- The outer skin of an electric hand: it gives the hand its looks, its grip and its only protection from splashes.
- It covers a stiff palm about 45 mm across at the wrist and about 71 mm at the knuckles, and five digits. Its edge meets a 50 mm ring at the wrist.
- Index and middle finger swing 43° on a pivot at the knuckles, and the thumb swings as far the other way. Ring and little finger follow softly.
- The motor must not lose much of its force to it.
- Pinch: 90 N at the fingertips.
- Hot drinks, washing-up water, dirt. Technicians pull it off for repairs and on again.
- 100 a year, with spares besides.

The glove has to stretch with every grip, come off over five digits and keep water out, so it is one closed skin of silicone with a single opening at the wrist. An opening as wide as the palm it sits on, 45 to 46 mm across inside, would let water in, because nothing would press it down. So the last 10 mm of the cuff is 2 mm smaller across than that shape, inside and out, which leaves 43 to 44 mm inside at the edge. Over the next 17 mm the skin widens back to the palm's own shape. Pulled on, the cuff is stretched by about 4% and grips all round: soft silicone of about 1 MPa stiffness, 2.4 mm thick on a radius of 23 mm, presses with 1 × 0.04 × 2.4 / 23 = 0.004 MPa, as much as 40 cm of water, and a splash brings less. The stretch also brings the cuff's outside level with the 50 mm ring.

The wall is about 2.4 mm over the palm and along the digits. Inside and outside are the same hand shape, one set 2.4 mm within the other, so it stretches evenly there. The ends of index and middle finger miss this: they are drawn only about 1.6 mm thick, just where they pinch. Before the glove is made, its inner shape must end 0.8 mm shorter at these two tips. Between the roots of the fingers the wall is thinner still: beside the bottom of each groove only about 1 mm is left, where the glove would tear first. There too the inner shape must be drawn back, until 2.4 mm is left all round the groove. The surfaces blend smoothly from palm into fingers, which leaves no sharp crease where bending would start a tear.

It is pressed round a hand-shaped core, between a palm half and a back half. The thumb stands across the palm and would trap the steel under it, so a separate wedge forms that hollow and draws out sideways. The groove between index and middle finger lies under the thumb too, about 10 mm deep, and steel in it would catch behind the index finger. A loose strip under the wedge forms this groove, and is lifted out once the wedge is gone. The finished glove is peeled off the core, which silicone's stretch allows.

How much grip force the skin takes is to be measured on a first piece.

The part in CadQuery (millimetres):

```python
"""Glove."""

import math
import cadquery as cq

PALM = ((7.5, -25, 25.5, -25, 25, 2, 0), (18, -25, 28, -28, 28, 2.2, 0), (35, -25, 32, -31, 33, 2.4, 1), (56, -26, 38, -33, 38, 2.6, 4), (77, -27.5, 46, -34, 42, 2.7, 11))
PALM_ANGLES = (228, 200, 176, 152, 122, 98, 74, 46, 22, 0, -22, -52, -84, -110)
PALM_TOP = (((99, -22.5, -27.5), (104, -26, -10), (102, -25.5, 10), (98, -19, 27), (93, -7, 41)),
            ((102, 0, -29), (112, 2, -10), (112, 4, 10), (109, 11, 27), (101, 15, 42)),
            ((96, 24, -25), (101, 26, -3), (102, 23, 12), (102, 24, 26), (94, 25, 38)),
            ((96, 47, -21), (95, 49, -1), (92, 40, 13), (90, 35, 24), (87, 32, 33)))
DIGITS = {(0, 0): ((125, -9, -19.7, 24, 19), (145, 0, -19.3, 21, 18), (155, 15, -19.3, 19, 17), (158, 33, -19.3, 17, 16), (157, 47, -19.3, 12, 12)),
          (0, 1): ((125, -9, 0.5, 23, 18), (145, 0, 1, 21, 18), (155, 15, 1, 19, 17), (158, 33, 1, 17, 16), (157, 47, 1, 12, 12)),
          (0, 2): ((123, 2, 19, 22, 16), (137, 9, 19.5, 20, 16), (146, 19, 19.5, 18, 16), (150, 30, 19.5, 16, 15), (151, 39, 19.5, 11, 11)),
          (0, 3): ((114, 15, 36, 20, 15), (124, 22, 36, 17, 15), (133, 28, 36, 15, 14), (140, 33, 36, 10, 10)),
          (2, 0): ((113, 46.5, -10, 23, 23), (127, 53.5, -9, 21, 22), (138, 58.5, -9, 18, 20), (145, 61.5, -9, 11, 12))}
GLOVE_WALL = 2.4
GLOVE_TURN = 30  # the glove's own X runs along the thumb
CUFF_GRIP, CUFF_TOP = 1, 18  # from the edge to this row of PALM, the unstretched cuff lies so far inside the palm's form all round, to grip it
PATCH_STEPS, PATCH_TOL = 16, 5e-4
SEWING_SCALE = 1 / 5000  # makeShell joins edges up to 1e-6 apart: at this scale, 0.005 mm of the glove


def bicubic_face(poles):
    """A face through a grid of points on the bicubic patch with these 4 x 4 poles."""
    steps = [k / PATCH_STEPS for k in range(PATCH_STEPS + 1)]
    weights = [((1 - t) ** 3, 3 * t * (1 - t) ** 2, 3 * t ** 2 * (1 - t), t ** 3) for t in steps]

    def blend(four, weight):
        return four[0] * weight[0] + four[1] * weight[1] + four[2] * weight[2] + four[3] * weight[3]

    rows = [[blend(row, w) for w in weights] for row in poles]
    grid = [[blend(column, w) for column in zip(*rows)] for w in weights]
    return cq.Face.makeSplineApprox(grid, tol=PATCH_TOL, minDeg=3, maxDeg=8)


def smooth_faces(points, quads, wall):
    """Bicubic patches, one to a quad, that blend into each other and pass through the cage's points (or lie a wall inside them), and their rim."""
    corners = {v: [] for v in points}
    for quad in quads:
        for k, v in enumerate(quad):
            corners[v].append(quad[k:] + quad[:k])
    face_of = {q[:2]: q for around in corners.values() for q in around}
    rim = {v: [w for q in around for w in (q[1], q[3]) if (v, w) not in face_of or (w, v) not in face_of] for v, around in corners.items()}

    def inner(cage, q):
        n = 4 if rim[q[0]] else len(corners[q[0]])
        return (cage[q[0]] * n + (cage[q[1]] + cage[q[3]]) * 2 + cage[q[2]]) / (n + 5)

    def on_edge(cage, v, w):
        if w in rim[v]:
            return (cage[v] * 2 + cage[w]) / 3
        other = face_of[w, v]
        return (inner(cage, face_of[v, w]) + inner(cage, other[1:] + other[:1])) / 2

    def on_skin(cage, v):
        if rim[v]:
            return (cage[v] * 4 + cage[rim[v][0]] + cage[rim[v][1]]) / 6
        return sum((inner(cage, q) for q in corners[v]), cq.Vector()) / len(corners[v])

    def fitted(goal):
        cage = dict(goal)
        for _ in range(6):
            cage = {v: cage[v] + goal[v] - on_skin(cage, v) for v in cage}
        return cage

    def outward(cage, v):
        here = on_skin(cage, v)
        way = sum(((on_edge(cage, v, q[1]) - here).cross(on_edge(cage, v, q[3]) - here) for q in corners[v]), cq.Vector())
        return cq.Vector(way.x * (not rim[v]), way.y, way.z).normalized()

    cage = fitted(points)
    if wall:
        cage = fitted({v: points[v] - outward(cage, v) * wall for v in points})
    faces = []
    for a, b, c, d in quads:
        faces.append(bicubic_face([
            [on_skin(cage, a), on_edge(cage, a, d), on_edge(cage, d, a), on_skin(cage, d)],
            [on_edge(cage, a, b), inner(cage, (a, b, c, d)), inner(cage, (d, a, b, c)), on_edge(cage, d, c)],
            [on_edge(cage, b, a), inner(cage, (b, c, d, a)), inner(cage, (c, d, a, b)), on_edge(cage, c, d)],
            [on_skin(cage, b), on_edge(cage, b, c), on_edge(cage, c, b), on_skin(cage, c)]]))
    edges = [cq.Edge.makeBezier([on_skin(cage, v), on_edge(cage, v, w), on_edge(cage, w, v), on_skin(cage, w)])
             for v, w in face_of if (w, v) not in face_of]
    return faces, cq.Wire.assembleEdges(edges)


def hand_cage():
    """The glove's cage: rings round the palm, a grid over its top, and rings along each finger that grows from a cell of the grid."""
    points = {("top", i, j): cq.Vector(*p) for i, row in enumerate(PALM_TOP) for j, p in enumerate(row)}
    loop = [(0, j) for j in range(4)] + [(i, 4) for i in range(3)] + [(3, j) for j in range(4, 0, -1)] + [(i, 0) for i in range(3, 0, -1)]
    rings = []
    for x, back, front, near, far, n, thenar in PALM:
        grip = CUFF_GRIP * (x <= CUFF_TOP)
        back, front, near, far = back + grip, front - grip, near + grip, far - grip
        for k, angle in enumerate(PALM_ANGLES):
            u, v = (math.copysign(abs(t) ** (2 / n), t) for t in (math.cos(math.radians(angle)), math.sin(math.radians(angle))))
            y = (back + front) / 2 + (front - back) / 2 * u - thenar * (1 + u) / 2 * (max(v + 0.3, 0) / 1.3) ** 1.2
            points["palm", x, k] = cq.Vector(x, y, (near + far) / 2 + (far - near) / 2 * v)
        rings.append([("palm", x, k) for k in range(len(loop))])
    tubes, quads = [rings + [[("top", *p) for p in loop]]], []
    for i, j in ((i, j) for i in range(3) for j in range(4)):
        rings = [[("top", i, j), ("top", i, j + 1), ("top", i + 1, j + 1), ("top", i + 1, j)]]
        stations = DIGITS.get((i, j), ())
        for k, (x, y, z, thick, wide) in enumerate(stations):
            before = cq.Vector(*stations[k - 1][:3]) if k else sum((points[v] for v in rings[0]), cq.Vector()) / 4
            along = (cq.Vector(*stations[min(k + 1, len(stations) - 1)][:3]) - before).normalized()
            pad = cq.Vector(0, 0, 1).cross(along).normalized()
            for c, (u, v) in enumerate(((-1, -1), (-1, 1), (1, 1), (1, -1))):
                points[i, j, k, c] = cq.Vector(x, y, z) + (pad * (u * thick) + along.cross(pad) * (v * wide)) / math.sqrt(8)
            rings.append([(i, j, k, c) for c in range(4)])
        tubes.append(rings)
        quads.append(tuple(rings[-1][::-1]))
    for rings in tubes:
        for low, high in zip(rings, rings[1:]):
            quads += [(low[k], low[k - 1], high[k - 1], high[k]) for k in range(len(low))]
    return points, quads


def hand_skin(wall=0):
    """The hand's surface, or the one a wall inside it, and its rim at the cuff."""
    return smooth_faces(*hand_cage(), wall)


(outside, cuff), (inside, lining) = (hand_skin(wall) for wall in (0, GLOVE_WALL))
faces = [*outside, *inside, cq.Face.makeFromWires(cuff, [lining])]
skin = cq.Shell.makeShell([face.scale(SEWING_SCALE) for face in faces]).scale(1 / SEWING_SCALE)
glove = cq.Workplane(obj=cq.Solid.makeSolid(skin).fix()).rotate((0, 0, 0), (0, 0, 1), -GLOVE_TURN)

result = glove
```
